On each front wheel of a light vehicle, an arm on top of the aluminium upright links it to the upper suspension ball and to the steering's tie rod. We need 400 a year, half for each side. Measure from the midpoint between the upright's two M8 screws, which stand 22 mm apart fore and aft; each has a 12 mm ring dowel round it, 7 mm proud, and a hardened washer under its head, 21 mm wide and 4 mm thick, that bridges the dowel's hole. The upright's top is flat, 34 x 44 mm. The upper ball lies 43 mm inboard and 32 mm rearward, the tie rod's ball 73 mm inboard and 122 mm rearward. Both balls sit 20 mm above the arm's top face, on 10 mm stems with nuts below. The brake disc is 29 mm outboard. A blocked wheel puts 1.8 kN on the tie rod's ball, across the vehicle, and the upper ball reacts it. Salt spray is constant.

Both balls want the same seat height, so the arm can be a flat plate. Turned over, the same plate then serves the other side, and one laser program makes all 400.

The two ball forces form a couple of 1.8 kN x 90 mm = 160 N m. Across dowels 22 mm apart that is 7.3 kN each, too much to leave to screws in clearance holes. I ream the dowel holes to 12.06 H7 and hold their position to 0.04 mm, so that both dowels share the load. The ball stems get plain 10.2 mm holes.

The plate is 8 mm S355. Just behind the upper ball it is about 43 mm wide, and the tie rod's force bends it there with about 50 MPa. The ball stands 24 mm above the plate's middle, so the force also twists the plate with 1.8 kN x 24 mm = 43 N m. That adds about 53 MPa of shear there, and 77 MPa beside the tie rod's ball, where the plate is only 32 mm wide. The worst spot sees about 135 MPa in all, against 355. The outline tapers toward the tie rod, with a 30 mm radius in its inner corner, and ends 13 mm outboard of the screws, clear of the disc. Powder coat keeps the salt off. It is about 0.08 mm thick, more than the dowels' play, and it would creep under the screws and let them go slack. So the dowel holes and all clamped faces are masked, and their edges are sealed with wax once the arm is fitted.

The model, in CadQuery:

```python
"""Steering arm. Carries the upper ball and the tie rod's, on two ring dowels; turned over for the other side.

x runs outboard from the vehicle's middle, y rearward from the front axle, z up from the plate's middle.
The midpoint between the two screws, from which the brief measures, is at x = 403, y = 0.
"""

import cadquery as cq

UPPER_PIVOT = (105, 322)
UPPER_L = 255
CASTER_Y = 32  # the upper ball lies behind the axle: 9 degrees of caster and 20 of trail
KNUCKLE_X = (388, 422)
KNUCKLE_W = 44
STEER_T = 8
STEER_SCREWS = [(403, -11), (403, 11)]
DOWEL_HOLE = 12.06
TIE_END = (330, CASTER_Y + 90)  # x, y: gives 33 degrees on the inner wheel and 26 on the outer

UPPER_BALL = (UPPER_PIVOT[0] + UPPER_L, CASTER_Y)

(x, y), half = TIE_END, KNUCKLE_W / 2 + 3

# x, y, radius
corners = [
    (UPPER_BALL[0] - 18, CASTER_Y - 16, 20),
    (KNUCKLE_X[0] - 8, -half, 14),
    (KNUCKLE_X[1] - 6, -half, 6),
    (KNUCKLE_X[1] - 6, half, 6),
    (UPPER_BALL[0] + 18, CASTER_Y + 26, 30),
    (x + 11, y + 15, 12),
    (x - 17, y + 15, 12),
]

arm = (
    cq.Workplane("XY")
    .workplane(offset=-STEER_T / 2)
    .polyline([(u, v) for u, v, _ in corners])
    .close()
    .extrude(STEER_T)
)
for u, v, radius in corners:
    arm = arm.edges("|Z").edges(cq.selectors.NearestToPointSelector((u, v, 0))).fillet(radius)

arm = (
    arm.faces(">Z")
    .workplane(origin=(0, 0, 0))
    .pushPoints([UPPER_BALL, TIE_END])
    .hole(10.2)
    .faces(">Z")
    .workplane(origin=(0, 0, 0))
    .pushPoints(STEER_SCREWS)
    .hole(DOWEL_HOLE)
)

result = arm
```
